A pump's main air valve is a slider on a lapped, hardened steel plate. Datum: the plate's surface at the middle port; x is the direction of travel.

Three ports, 5 mm in x and 22 mm across, lie at x = −9, 0 and 9; the middle one is exhaust. The slider's pistons move 4.5 mm each way. At each end the slider joins one outer port to exhaust and leaves the other open to the air around it. Supply and exhaust must never connect on the way.

Two pistons move it, on an axis 10.2 mm above the plate. With the slider central, each has a 9 mm knob from 12.3 to 14.3 mm, a 5 mm neck to 17.3 mm, then 9 mm again. They pull with 214 N at 8.4 bar. The cavity ends at x = ±22 and its ceiling is 19.6 mm up.

Dry air, grease at assembly only, up to 200 cycles a minute. 5,000 a year.

Acetal slides well on hard steel with little grease, and it moulds accurately. The part is an inverted cup, so air pressure keeps it on the plate.

The cup's lands are 5.4 mm wide, 0.2 mm more than a port on each side. At mid-travel both outer ports are therefore shut. The pistons stop at 4.5 mm and pull the slider through 0.2 mm of play, so it stops at 4.3 mm, with 4.1 mm of each 5 mm outer port open.

The outline is 23.4 x 28 mm. Pressure can press it down with at most 655 × 0.84 = 550 N; at a friction of 0.2 that drags 110 N, about half the pistons' pull.

A fork at each end drops over a piston's neck from above, with about 0.2 mm of play at each end of the neck and 0.7 mm above it, so the pistons don't lift the slider off its face. The forks end at 17 mm and clear the cavity at full travel.

Six slots cored from the back thin the wide lands, which would otherwise sink. Gate and parting line are also kept off the sliding face.

CAD program (CadQuery, mm):

```python
"""Valve carriage."""

import math

import cadquery as cq

DRAFT = 0.5
WALL = 4.5
RIB = 3
FLOOR_Z = 26
VALVE_PLATE_T = 4.8
VALVE_Z = 41
MAIN_PORTS = (9, 5, 22)
LAP = 0.2
NECK_D = 5
KNOB_L = 2
NECK_L = 3
LASH = 0.2
PISTON_TIP = 12.3
PORT_FACE_Z = FLOOR_Z + VALVE_PLATE_T
SLIDER_H = 19
ports = MAIN_PORTS
tip = PISTON_TIP

pitch, width, length = ports
neck, land, axis_z = tip + KNOB_L, width + 2 * LAP, VALVE_Z - PORT_FACE_Z

arms = (
    cq.Sketch()
    .rect(2 * (neck + NECK_L - LASH), 14.4)
    .rect(2 * pitch - land + 1, 16, mode="s")
)
cup = (
    cq.Workplane("XY", origin=(0, 0, SLIDER_H))
    .placeSketch(arms)
    .extrude(axis_z - 4 - SLIDER_H, taper=DRAFT)
)

knob_slot = (
    cq.Workplane("XY")
    .rect(2 * (neck + LASH) + 0.2, 9.8)
    .extrude(SLIDER_H - RIB, taper=DRAFT)
)

slot_w, slot_h = NECK_D + 0.8, axis_z + NECK_D / 2 + 0.7
slot_top = slot_w - 2 * slot_h / math.tan(math.radians(89))
neck_slot = (
    cq.Workplane("YZ")
    .polyline([
        (-slot_w / 2, 0),
        (slot_w / 2, 0),
        (slot_top / 2, slot_h),
        (-slot_top / 2, slot_h),
    ])
    .close()
    .extrude(2 * neck, both=True)
)

body = (
    cq.Workplane("XY")
    .placeSketch(
        cq.Sketch().rect(2 * pitch + land, length + 2 * RIB).vertices().fillet(2)
    )
    .extrude(SLIDER_H, taper=-DRAFT)
)
cavity = (
    cq.Workplane("XY")
    .placeSketch(cq.Sketch().rect(2 * pitch - land, length).vertices().fillet(1))
    .extrude(SLIDER_H - RIB, taper=DRAFT)
)

cup = cup.cut(knob_slot).cut(neck_slot).union(body).cut(cavity)

if land > WALL:
    pockets = (
        cq.Workplane("XY", origin=(0, 0, SLIDER_H))
        .rarray(2 * pitch, 8.5, 2, 3)
        .slot2D(7, 2, 90)
        .extrude(4 - SLIDER_H, taper=DRAFT)
    )
    cup = cup.cut(pockets)

result = cup
```
